In a drill spindle, this loose rod knocks the tool out of its Morse 4 socket when the operator lets the spindle rise past its usual top position. Heights are above the spindle nose.

- Spindle: 680 long, with an 8.2 mm bore from the socket to the top. The bore widens to 13 mm for the last 20 mm, where a spring (9 inside, 12 outside) stands up to 683 and carries the rod.
- The tang of a seated tool ends at 117.5 at most, and must not touch the rod in normal use.
- A fixed steel cap lies at 691. An ordinary return may overshoot by 2 mm without a knock; to eject, the spindle rises by 6.
- With the spindle lowered, well away from the cap, a drift pushed in sideways between 98 and 137 must also be able to lift the rod out of its way.
- It turns with the spindle at up to 2,050 rpm.
- 300 a year.

The rod is a long pin with a head, so I make it from bright C45 bar and upset the head hot; turning a 14 mm bar down over its whole length would waste most of it. The head takes 12.4 mm of bar, pressed down to 4, and drawn C45 would split at the rim if this were done cold. Stock of 5/16 in, 7.94 mm, slides in the 8.2 mm bore without machining.

The shank is 564.5 mm long under the head. Resting on its spring, it ends at 118.5, 1 mm clear of the longest tang. The head is 4 mm high and so stops 4 mm below the cap, twice the ordinary overshoot. When the spindle rises by 6, the cap drives the rod down by 2 mm, which pushes a tang of full length by 1 mm. A tang more than 1 mm shorter is not reached, and its tool must come out with the drift.

The head is 14 mm across, wider than the 13 mm recess. It therefore lands on the spindle's end after 3 mm and cannot crush the spring. A 2 mm bevel at the lower end lets a drift get under the rod and lift it, but only if the drift's nose is a wedge, its upper side sloping at 30 degrees down to an edge no more than 2 mm high. The bevel ends at 120.5, 3 mm above a tang of full length, and a blunt nose that meets the rod higher up only pushes against its side. A drift ground like this must come with the machine.

The model, in OpenSCAD:

```openscad
// Ejector rod, head up; z = 0 is the spindle's upper end, 680 above its nose.
// It only rests on its spring: with the spindle lowered, a wedge-nosed drift gets under its bevelled end and lifts it out of the way

$fn = 96;

// A stock size of bar or tool.
function inch(fraction) = round(fraction * INCH * 1000) / 1000;

INCH = 25.4;
SPINDLE_LENGTH = 680;
EJECTOR_ROD = inch(5 / 16);
EJECTOR_BEVEL = 2;
EJECTOR_HEAD = [14, 4];
EJECTOR_TIP = 118.5;
EJECTOR_LIFT = 3;

module ejector_rod() {
    r = EJECTOR_ROD / 2;
    tip = EJECTOR_TIP - SPINDLE_LENGTH;
    top = EJECTOR_LIFT + EJECTOR_HEAD[1];

    rotate_extrude()
        polygon([
            [0, tip],
            [r - EJECTOR_BEVEL, tip],
            [r, tip + EJECTOR_BEVEL],
            [r, EJECTOR_LIFT],
            [EJECTOR_HEAD[0] / 2, EJECTOR_LIFT],
            [EJECTOR_HEAD[0] / 2, top],
            [0, top]
        ]);
}

ejector_rod();
```
